A small bronze worm wheel is keyed to the end of a 14 mm shaft, and something has to hold it on axially. That is this part.

Take the wheel hub's end face as zero, measuring outwards. The hub is 26 mm in diameter, with a 14 mm bore, a 0.5 mm chamfer and a keyway 5 mm wide that reaches 9.3 mm from the axis. The shaft stops 1 mm inside the hub and has an M5 thread, 13 mm deep, in its end. A fixed lid leaves a round pocket of 26 mm over the hub, with its floor at 5 mm.

The wheel reverses often and runs in grease. Its axial push is under 50 N. But the same clamp, through the hub and a spacer behind it, holds the inner ring of the shaft's thrust bearing against its shoulder. The shaft also carries the worm of the next stage, whose thrust pulls on this part with up to 2.9 kN in one direction. The screw may clamp with 6 kN. Quantity: 120 a year.

The clamp matters here, not the wheel's push. It must stay above the worm's 2.9 kN, or the bearing's ring parts from its shoulder; 6 kN leaves at least 3.1 kN in hand. The washer presses on the hub between the bore's chamfer and its own 22 mm edge, about 190 mm² with the keyway taken off. At 6 kN that is 31 MPa, and 47 MPa even if the worm's whole pull came on top; the bronze bears both. Because the shaft stops 1 mm short, the washer always bears on the hub and never on the shaft.

Height decides the rest. Only 5 mm is free, so a cap head on top would foul the lid. The washer is 4 mm thick and countersunk for an M5 head that lies flush, leaving 1 mm of running clearance above and 2 mm all round. The 11.2 mm sink takes 2.85 mm of the thickness.

It is turned from C45 bar, drilled and countersunk. Plain steel is enough in grease.

CAD program (build123d, mm):

```python
"""End washer. The hub's end face, zero in the brief, lies at z = 102 here; +z points outwards."""

from build123d import *

CLEAR = {2.5: 2.7, 3: 3.4, 4: 4.5, 5: 5.5, 6: 6.6}
SINK = {5: 11.2}  # for ISO 10642 heads
LEAD_IN = 0.5  # chamfer on the washer's outer edge, on the screw head's side
MOTOR_WHEEL_Y = (84, 102)
END_WASHER = (22, 4)


def steps(start, *lengths):
    """Half section of a round body from z = start: (d, to z) for a cylinder, (d, d, to z) for a cone."""
    corners, z = [(0, start)], start
    for *diameters, end in lengths:
        corners += [(diameters[0] / 2, z), (diameters[-1] / 2, end)]
        z = end
    with BuildSketch(Plane.XZ) as section:
        Polygon(*dict.fromkeys([*corners, (0, z)]), align=None)
    return section.sketch


def rims(piece, *wanted):
    """The round edges (d, z) of a piece."""
    circles = piece.edges().filter_by(GeomType.CIRCLE)
    return [e for e in circles for d, z in wanted if abs(2 * e.radius - d) < 0.2 and (e.arc_center - (0, 0, z)).length < 0.01]


with BuildPart() as washer:
    top = MOTOR_WHEEL_Y[1] + END_WASHER[1]
    revolve(steps(MOTOR_WHEEL_Y[1], (END_WASHER[0], top)))
    chamfer(rims(washer, (END_WASHER[0], top)), LEAD_IN)
    with Locations((0, 0, top)):
        CounterSinkHole(CLEAR[5] / 2, SINK[5] / 2, END_WASHER[1], 90)

result = washer.part
```
